This is the front shell and latch of a small fibre plug. Positions are from its nose, heights from its axis. The port requires a frame 4.47 mm square, a recess 3.1 wide and 3.4 deep, a top rib 3.3 wide and 3.4 high, ears 4.3 wide and 5.05 high with their catch at 8.6, and a 2.3 wide lever. Inside, a hexagonal ferrule carrier, 2.6 across flats, has a nose cone of 30° half-angle that is 1.8 across at 3.15. Its flange ends at 5.15, and it slides 1 mm back. A tongue 3.2 high and 3.45 wide enters from behind to 6.15; the body that bears it starts at 11.3. Its side barbs, 1.7 wide, lie from 8.0 to 9.5 and stand out to 2.05. A trigger presses the lever near 13, 7 high; the ears must drop 1.25 to clear the port's ledges, which reach down to about 4.2. The pull is 50 N, the rating V-0. 500,000 a year.

Shell and latch are one moulding in blue V-0 polyamide, which bends and fills thin walls. The mould parts through the latch; slides form the bores.

The latch is rooted near the nose, which gives it length to bend. Its neck is about 0.5 thick and points at the foot of the catch, which shortens the lever on which a pull bends it. At 50 N it sees about 30 MPa of direct compression. Bending is the greater risk: even at the lower edge of the port's ledges, 4.2 high, the pull runs 1.0 above the middle of the neck, which would add about 360 MPa if the ears were free to lift, far more than polyamide bears. So the latch holds 50 N only if friction or the roof of the port keeps the ears down, with 10 N or more; a pull test in a port, on shells from a trial mould, must show this before the production mould is cut. Pressed flat, the ears drop 1.5.

A matching cone stops and centres the carrier, and a 2.75 hexagon keeps it from spinning. The socket behind is 3.25 by 3.5 and 5.2 deep. Two windows take the barbs. To let the barbs in, the floor is slit 1 wide and 5 long from the rear, and roof and floor are hollowed by 0.2 so they can bow. That leaves walls of 0.41, the price of a fixed frame. The gate is sunk 0.15 below the sliding face.

CAD program (CadQuery, mm):

```python
"""LC housing."""

from math import cos, radians, tan
import cadquery as cq

EDGE = 0.2
LC_FERRULE_Z = -1.8
LC_FERRULE_FREE = 4.95
FRAME, FRAME_R, LC_RECESS_D, LC_RECESS_L = 4.47, 0.4, 3.1, 3.4
RIB_W, RIB_H, RIB_Z, EAR_W, EAR_H, CATCH_Z, LEVER_W = 3.3, 3.4, 1.4, 4.3, 5.05, 8.6, 2.3
HOUSING_L, WINDOW_W, WINDOW_Z, WINDOW_L = 11.2, 1.8, 7.8, 1.7
LATCH_ROOT_Z, EAR_START, CATCH_FOOT, ROOT_R = 2.7, (4.2, 6.4), (3.7, CATCH_Z), 0.2
LATCH_ARM = [(FRAME / 2, RIB_Z), (RIB_H, RIB_Z, EDGE), (RIB_H, 3.4, 5), EAR_START, (4.6, CATCH_Z), CATCH_FOOT, (3.2, 4.8, 5), (2.8, LATCH_ROOT_Z, 0.3), (FRAME / 2, LATCH_ROOT_Z)]
LATCH_EAR = [EAR_START, (4.85, 8), (EAR_H, CATCH_Z), (4.2, CATCH_Z), (3.9, 6.8)]
LATCH_LEVER = [EAR_START, (4.8, 7.3), (EAR_H, CATCH_Z), (6.1, 12.6), (7, 12.6, 0.5), (7, 13.8, 0.5), (5.5, 13.8, 0.4), CATCH_FOOT]
LC_HOLE_D, LC_HEX, LC_HEX_END, SOCKET_H, SOCKET_W, SOCKET_R = 2.2, 2.75, 6, 3.25, 3.5, 0.4
HOLLOW_W, HOLLOW_DEPTH = 2.4, 0.2  # roof and floor of the socket bow into these hollows while the barbs pass
SLIT_W, SLIT_L = 1, 5  # the socket's floor is slit from the seam, so that its side walls can spread
GATE_Z, GATE_L, GATE_DEPTH = 3.7, 1.4, 0.15  # the gate lies sunk under the face that slides in the port
LC_CONE_D = 1.8
LC_CONE_ANGLE = 30
LC_BARREL_Z = LC_FERRULE_Z + LC_FERRULE_FREE


def full(*contour):
    """Round piece, from the (diameter, z) corners of its contour."""
    corners = [(0, contour[0][1]), *contour, (0, contour[-1][1])]
    return (
        cq.Workplane("XZ")
        .polyline([(d / 2, z) for d, z in corners])
        .close()
        .revolve(360, (0, 0, 0), (0, 1, 0))
    )


def arm(corners, width):
    """LC arm of that width, which stands toward -x, from its side outline."""
    points = [(-h, z) for h, z, *_ in corners]
    outline = cq.Sketch().polygon([*points, points[0]])
    for h, z, radius in [corner for corner in corners if len(corner) == 3]:
        outline = outline.vertices(cq.selectors.NearestToPointSelector((-h, z, 0))).fillet(radius).reset()
    return cq.Workplane("XZ", origin=(0, width / 2, 0)).placeSketch(outline).extrude(width)


def on_cone(d):
    """How far behind the LC barrel's face its cone reaches that diameter."""
    return (d - LC_CONE_D) / 2 / tan(radians(LC_CONE_ANGLE))


seat = LC_BARREL_Z + on_cone(LC_HEX)
part = (
    cq.Workplane("XY")
    .box(FRAME, FRAME, HOUSING_L, centered=(True, True, False))
    .edges("|Z")
    .fillet(FRAME_R)
    .faces("<Z")
    .edges()
    .chamfer(EDGE)
)

# recess for the adapter's sleeve, and the cone that stops the barrel
part = part.cut(full((LC_RECESS_D, 0), (LC_RECESS_D, LC_RECESS_L), (LC_HOLE_D, LC_RECESS_L), (LC_HOLE_D, LC_BARREL_Z + on_cone(LC_HOLE_D)), (LC_HEX, seat)))
part = part.cut(
    cq.Workplane("XY", origin=(0, 0, seat))
    .polygon(6, LC_HEX / cos(radians(30)))
    .extrude(LC_HEX_END - seat)
)

# the socket for the tongue
socket = (
    cq.Workplane("XY", origin=(0, 0, LC_HEX_END))
    .box(SOCKET_H, SOCKET_W, HOUSING_L - LC_HEX_END, centered=(True, True, False))
    .edges("|Z")
    .fillet(SOCKET_R)
)
part = part.cut(socket)
part = part.newObject(part.faces(">Z").val().innerWires()).edges().chamfer(EDGE / 2)

hollows = (
    cq.Workplane("XY", origin=(0, 0, WINDOW_Z))
    .ellipse(SOCKET_H / 2 + HOLLOW_DEPTH, HOLLOW_W)
    .extrude(HOUSING_L - WINDOW_Z)
    .intersect(
        cq.Workplane("XY", origin=(0, 0, WINDOW_Z))
        .rect(FRAME, HOLLOW_W)
        .extrude(HOUSING_L - WINDOW_Z)
    )
)
slit = (
    cq.Workplane("YZ")
    .center(0, HOUSING_L)
    .slot2D(2 * SLIT_L, SLIT_W, 90)
    .extrude(FRAME)
)
window = cq.Workplane("XY", origin=(0, 0, WINDOW_Z + WINDOW_L / 2)).box(WINDOW_W, FRAME, WINDOW_L)
gate = cq.Workplane("XY", origin=(FRAME / 2, 0, GATE_Z)).box(2 * GATE_DEPTH, FRAME, GATE_L)
part = part.cut(hollows).cut(slit).cut(window).cut(gate)

part = (
    part.union(arm(LATCH_ARM, RIB_W))
    .edges(cq.selectors.NearestToPointSelector((-FRAME / 2, 0, LATCH_ROOT_Z)))
    .fillet(ROOT_R)
)
result = part.union(arm(LATCH_EAR, EAR_W)).union(arm(LATCH_LEVER, LEVER_W))
```
